- Job: the upright of a pedestal that carries a 250 kg robot arm.
- Datum: the pedestal's vertical axis and the top of its floor plate.
- Below: a floor plate 500 mm square. Above: a top plate 370 mm square, whose underside is at 705.5 mm. Both are welded on.
- The top plate has M16 threads right through at (±149, ±149) mm and 10 mm dowel bores at (0, ±158) mm. The column and its weld seam must stay clear of them.
- Four upright gussets, 10 mm thick and 130 mm high, meet it along the x and y axes and may reach 235 mm from the vertical axis.
- Loads: 6 kN m of bending and 2.45 kN m of twist. The top may tilt by 0.3 mrad at most.
- Indoors, painted after welding. 1,500 a year.

The tilt limit decides the size, not strength. A square hollow section of 260 mm with 10 mm walls has a second moment of area of about 1.0 x 10⁸ mm⁴. The tilt is 6 x 10⁶ x 705.5 / (210,000 x 1.0 x 10⁸) = 0.2 mrad. Bending stress is only about 8 MPa, and twist adds 2.45 x 10⁶ / (2 x 250² x 10) = 2 MPa, so mild steel S235 is enough and welds easily.

A square tube gives each gusset a flat face. Its sides, 130 mm from the axis, leave 23 mm to the dowel bores, and its 20 mm corners leave 27 mm to the threads, which is room for the seam.

The section is bought as stock, so the only work is two square saw cuts, 705.5 mm apart. The ends need no holes or preparation, because fillet welds run round the outside.

The model, in FreeCAD:

```python
"""Column."""

import FreeCAD as App
import Part
from FreeCAD import Vector

PEDESTAL_HIGH = 750
COLUMN_SIDE, COLUMN_WALL, COLUMN_CORNER = 260, 10, 20  # its seam stays clear of the threads and dowels in the top plate
FLOOR_THICK = 20
TOP_THICK = 24.5
COLUMN_LONG = PEDESTAL_HIGH - FLOOR_THICK - TOP_THICK


def rounded_bar(side, corner):
    """A square bar with rounded upright edges, centred on the Z axis."""
    bar = Part.makeBox(side, side, COLUMN_LONG, Vector(-side / 2, -side / 2, 0))
    uprights = [e for e in bar.Edges if abs(e.CenterOfMass.z - COLUMN_LONG / 2) < 0.001]
    return bar.makeFillet(corner, uprights)


outside = rounded_bar(COLUMN_SIDE, COLUMN_CORNER)
inside = rounded_bar(COLUMN_SIDE - 2 * COLUMN_WALL, COLUMN_CORNER - COLUMN_WALL)
column = outside.cut(inside)

result = column
Part.show(result)
```
